- Carries the thread inside the plastic ball of a joystick. The ball is moulded round it and must neither pull off nor work loose.
- Datum: the lower face, which seats on the shaft's shoulder; heights upward.
- Shaft: M6 x 1 male thread, ending 10 mm above a 9 mm shoulder. The first 2 mm is a plain relief.
- Ball: 35 mm across, centre 16.5 mm up, with a flat 11.7 mm across at the bottom.
- Load: 100 N sideways at the ball's centre, 1.65 Nm at the shoulder.
- Players unscrew the ball and fit it again by hand.
- Dry indoor use, handled daily. Yearly need: 30,000.

The thread is undone by hand again and again, so it should be metal. Brass C360 turns cleanly from 10 mm bar, does not rust and runs well on a steel thread. The 10 mm diameter stays inside the ball's flat and covers the shaft's 9 mm shoulder.

The M6 thread is 12 mm deep, so the 10 mm shaft end cannot bottom before the shoulder seats. The drilled hole goes on to 16 mm to give the tap room. The insert is 21 mm long, which takes it 4.5 mm past the ball's centre, so the side load is spread on both sides of the point where the hand pushes.

A groove 3 mm wide and 8 mm across locks the plastic against a pull. It starts where the thread ends, so 1.5 mm of wall remains there. Against turning, the grip of the shrunk plastic alone is not enough to rely on for a ball that is unscrewed by hand again and again: on a plain insert it can work loose and spin. So the 6 mm above the groove has a straight knurl of 1 mm pitch: 31 vees, 0.4 mm deep within the 10 mm diameter, which the plastic fills. The unscrewing torque must still be tested.

CAD program (FreeCAD, mm):

```python
"""Ball insert."""

from math import radians, tan

import FreeCAD as App
import Part
from FreeCAD import Vector

THREAD_D = 6
THREAD_L = 10
INSERT_D, INSERT_L, INSERT_HOLE, INSERT_GROOVE = 10, 21, 16, (12, 15, 8)  # groove from, to, diameter
KNURL_TEETH, KNURL_DEPTH = 31, 0.4  # straight, 1 mm pitch; keeps the ball from turning on the insert


def turned(*profile):
    """A solid of revolution about Z from (radius, height) corners."""
    points = [Vector(x, 0, z) for x, z in profile]
    face = Part.Face(Part.makePolygon(points + points[:1]))
    return face.revolve(Vector(0, 0, 0), Vector(0, 0, 1), 360)


r, (start, end, groove), core = INSERT_D / 2, INSERT_GROOVE, THREAD_D / 2 - 0.5

result = turned(
    (THREAD_D / 2, 0), (r, 0), (r, start), (groove / 2, start), (groove / 2, end), (r, end), (r, INSERT_L), (0, INSERT_L),
    (0, INSERT_HOLE + core / tan(radians(59))), (core, INSERT_HOLE), (core, THREAD_L + 2), (THREAD_D / 2, THREAD_L + 2),
)

# The knurl's vees run from the groove out past the top
corners = [(r + KNURL_DEPTH, 0), (r, KNURL_DEPTH), (r - KNURL_DEPTH, 0), (r, -KNURL_DEPTH), (r + KNURL_DEPTH, 0)]
vee = Part.Face(Part.makePolygon([Vector(x, y, end - 1) for x, y in corners])).extrude(Vector(0, 0, INSERT_L))
vees = [vee.rotated(Vector(0, 0, 0), Vector(0, 0, 1), i * 360 / KNURL_TEETH) for i in range(KNURL_TEETH)]
result = result.cut(vees)

Part.show(result)
```
